Two batteries of 62.5 kg sit in the middle of an electric mower. This is the floor of their bay.

Datum: the centre, on the frame's top; x sideways, y lengthwise, in mm.
- Frame tubes run along x = ±490 (60 wide) and ±230 (25 wide). Their M6 threads are at y = ±120 and ±360 on the outer tubes and ±350 on the inner, each up to 1 mm out of place.
- Aluminium walls are welded on. Their outside is an octagon with corners at (±636, ±325) and (±562, ±425).
- Batteries: centred at x = ±230, each with four M8 screws on 240 × 600.
- Two contactors at (-565, 70) and (-565, 180), screws 72 apart at 45 degrees; a fuse box at (0, 368), screws on 360 × 56. All M5.
- Two 10 mm lift levers at x = ±19.5 sweep y = -318 to -182. Two fixed lugs, 10 × 40, stand at the same x, y = 145.
- 40 a year.

The walls are aluminium and must be welded on, so the floor is 5052 too, 4 mm thick and flat. Each battery stands centred over an inner tube, so its weight goes down into the frame and the sheet mainly keeps it in place.

The outline is the walls' octagon with about 2 mm added, a ledge for the outside weld. Twelve 8 mm holes take the M6 frame screws, and their 1 mm of play a side covers the frame's scatter.

Nobody can hold a nut under the bay once it is on the frame. The equipment holes are therefore cut for press-in nuts: 10.5 mm for the batteries' M8, and 6.4 mm for the M5 screws.

The levers pass through two slots of 16 × 150 mm, with 7 mm to spare at the ends of their sweep and 3 mm at each side. Two slots of 16 × 54 mm clear the lugs by the same amounts.

The part in CadQuery (millimetres):

```python
"""Battery floor."""

import math
import cadquery as cq

RAIL_X = 490
BEARER_X = 230
BAY_Y = 425
BAY_X = 636
WING_X = 562
WING_Y = 325
FLOOR_T = 4
FLOOR_SCREWS = [(s * RAIL_X, y) for s in (1, -1) for y in (-360, -120, 120, 360)] + [(s * BEARER_X, y) for s in (1, -1) for y in (-350, 350)]
BATTERY_HOLES = (240, 600)
CONTACTOR_AT = [(-565, 70), (-565, 180)]
FUSE_BOX_AT = (0, 368)
CONTACTOR_PITCH = 72
FUSE_BOX = (76, 340, 70)
SHAFT_Y = (-250, 350)
FORK_GAP = 29
LEVER_T = 10
ANCHOR = (145, 495)
LEVER_SLOT_L = 150
LUG_SLOT_L = 54
CLINCH_HOLE = {4: 5.4, 5: 6.4, 6: 8.7, 8: 10.5}
WIDE_HOLE = 8  # for an M6 flange bolt, with room for the welded frame's scatter


def corners_of(along_x, along_y, centre=(0, 0)):
    return [(centre[0] + u * along_x / 2, centre[1] + v * along_y / 2) for u in (-1, 1) for v in (-1, 1)]


CONTACTOR_SCREWS = [(x + s * CONTACTOR_PITCH / 2 * math.sqrt(0.5), y + s * CONTACTOR_PITCH / 2 * math.sqrt(0.5)) for x, y in CONTACTOR_AT for s in (1, -1)]
BATTERY_BOLTS = [p for s in (1, -1) for p in corners_of(*BATTERY_HOLES, (s * BEARER_X, 0))]
FORK_X = [s * (FORK_GAP + LEVER_T) / 2 for s in (1, -1)]


def module_holes(size, centre=(0, 0)):
    """The four holes in the ears of a cased electronic unit."""
    return corners_of(size[0] - 20, size[1] + 20, centre)


FUSE_BOX_SCREWS = [(FUSE_BOX_AT[0] + v, FUSE_BOX_AT[1] + u) for u, v in module_holes(FUSE_BOX)]

quarter = [(BAY_X + 2, WING_Y + 1), (WING_X + 1, BAY_Y + 2)]
rim = quarter + [(-x, y) for x, y in quarter[::-1]] + [(-x, -y) for x, y in quarter] + [(x, -y) for x, y in quarter[::-1]]
floor = (
    cq.Workplane("XY")
    .polyline(rim)
    .close()
    .extrude(FLOOR_T)
    .faces(">Z")
    .workplane(origin=(0, 0, 0))
    .pushPoints(FLOOR_SCREWS)
    .hole(WIDE_HOLE)
    .pushPoints(BATTERY_BOLTS)
    .hole(CLINCH_HOLE[8])
    .pushPoints(CONTACTOR_SCREWS + FUSE_BOX_SCREWS)
    .hole(CLINCH_HOLE[5])
)
for y, length in ((SHAFT_Y[0], LEVER_SLOT_L), (ANCHOR[0], LUG_SLOT_L)):
    slots = (
        cq.Workplane("XY")
        .pushPoints([(x, y) for x in FORK_X])
        .rect(LEVER_T + 6, length)
        .extrude(FLOOR_T)
        .edges("|Z")
        .fillet(3)
    )
    floor = floor.cut(slots)

result = floor
```
